- Connects the flat case of an ultra-high-vacuum gate valve to a chamber or pump.
- Outer face: CF63 to ISO 3669, with eight M8 bolts on 92.2 mm and a copper gasket 82.4 x 63.6 x 2 mm. The bolts enter from the chamber's side.
- Inner side: the case wall has a 63.5 mm port in a recess 81.1 mm across and 0.6 mm deep. The wall is 89.4 mm wide, so it lies behind at least part of every bolt.
- Room: 114 mm across, and 22.4 mm outward from the wall's outer face.
- Load: crushing the gasket takes about 280 N/mm on a 77.2 mm circle, or 8.5 kN a bolt.
- Vacuum to 1e-10 mbar, helium leak under 5e-9 mbar l/s, bakeout at 200 °C.
- It must be possible to spray helium at the gasket.
- Yearly need: 1,000.

The CF joint needs a hard, true knife edge, so the flange is turned from 304, with the edge cut in one chucking. It is vacuum brazed to the case.

- **Knife edge:** it stands on 77.2 mm with a 20° flank, 0.65 mm below the face. When two flanges meet, the tips are 1.3 mm apart and each bites 0.35 mm into the 2 mm gasket. Below the face, the edge is also safe when the flange is laid down.
- **Bolts:** the holes are tapped M8 through the 17.5 mm thickness, because the case leaves no room for nuts. A longer reach would hit the case wall 0.4 mm behind.
- **Boss:** 81 mm across and 1 mm high, it centres in the wall's 0.6 mm recess. The 0.4 mm left over keeps the braze away from the threads.
- **Leak check:** two grooves, 2 mm wide and 1.5 mm deep, run from the gasket's recess to the rim, between bolts.

The model, in CadQuery:

```python
"""Port flange. Its outer face is at z = 0, and the case wall's outer face at z = -17.9."""

from math import radians, tan
import cadquery as cq

EDGE, BREAK = 0.5, 0.3  # chamfers
BORE, CF_D, CF_T, CF_CIRCLE, CF_BOLTS, CF_BOLT, CF_SINK = 63.5, 113.5, 17.5, 92.2, 8, 8, 8.6  # tapped M8
RECESS_D, RECESS_DEPTH, KNIFE_D, KNIFE_DEPTH, KNIFE_ANGLE = 82.5, 1.2, 77.2, 0.65, 20
KNIFE_ROOT = 1.35  # the flank ends in a narrow flat at the wall, clear of the gasket, for the boring bar
LEAK_W, LEAK_DEPTH = 2, 1.5
PILOT_D, PILOT_DEPTH, STAND_OFF = 81, 0.6, 0.4  # a boss centres the flange in its wall, and keeps the braze from the threads


def section(*steps):
    """A turned half section from (diameter, height, corner)."""
    return [(d / 2, *rest) for d, *rest in steps]


PILOT_Z = -CF_T - STAND_OFF - PILOT_DEPTH
FLANK_D = KNIFE_D + 2 * (KNIFE_ROOT - KNIFE_DEPTH) / tan(radians(KNIFE_ANGLE))
KNIFE = section((RECESS_D, -KNIFE_ROOT, 0.2), (FLANK_D, -KNIFE_ROOT), (KNIFE_D, -KNIFE_DEPTH), (KNIFE_D - 0.4, -RECESS_DEPTH, 0.4))
CF_SECTION = (section((BORE, PILOT_Z), (PILOT_D, PILOT_Z, -0.1), (PILOT_D, -CF_T), (CF_D, -CF_T, -EDGE), (CF_D, 0, -EDGE), (RECESS_D, 0))
              + KNIFE + section((BORE, -RECESS_DEPTH, -BREAK)))


def outline(corners):
    points = [c[:2] for c in corners]
    sketch = cq.Sketch().polygon(points + points[:1])
    for x, y, size in (c for c in corners if any(c[2:])):
        sketch.reset().vertices(cq.selectors.NearestToPointSelector((x, y, 0)))
        if size > 0:
            sketch.fillet(size)
        else:
            sketch.chamfer(-size)
    return sketch.reset()


def turned(half_section):
    return cq.Workplane("XZ").placeSketch(outline(half_section)).revolve(360, (0, 0, 0), (0, 1, 0))


flange = (
    turned(CF_SECTION)
    .copyWorkplane(cq.Workplane("XY"))
    .polarArray(CF_CIRCLE / 2, 180 / CF_BOLTS, 360, CF_BOLTS)
    .cskHole(CF_BOLT, CF_SINK, 90)
)

# leak-check grooves
groove = (
    cq.Workplane("XZ")
    .workplane(offset=RECESS_D / 2 - 0.1)
    .slot2D(2 * LEAK_DEPTH, LEAK_W, 90)
    .extrude((CF_D - RECESS_D) / 2 + 0.1)
)
groove_ends = (
    cq.Workplane("XY", origin=(0, 0, LEAK_W / 2 - LEAK_DEPTH))
    .rarray(1, RECESS_D, 1, 2)
    .sphere(LEAK_W / 2 - 0.01)
)
flange = flange.cut(groove).cut(groove.mirror("XZ")).cut(groove_ends)

result = flange
```
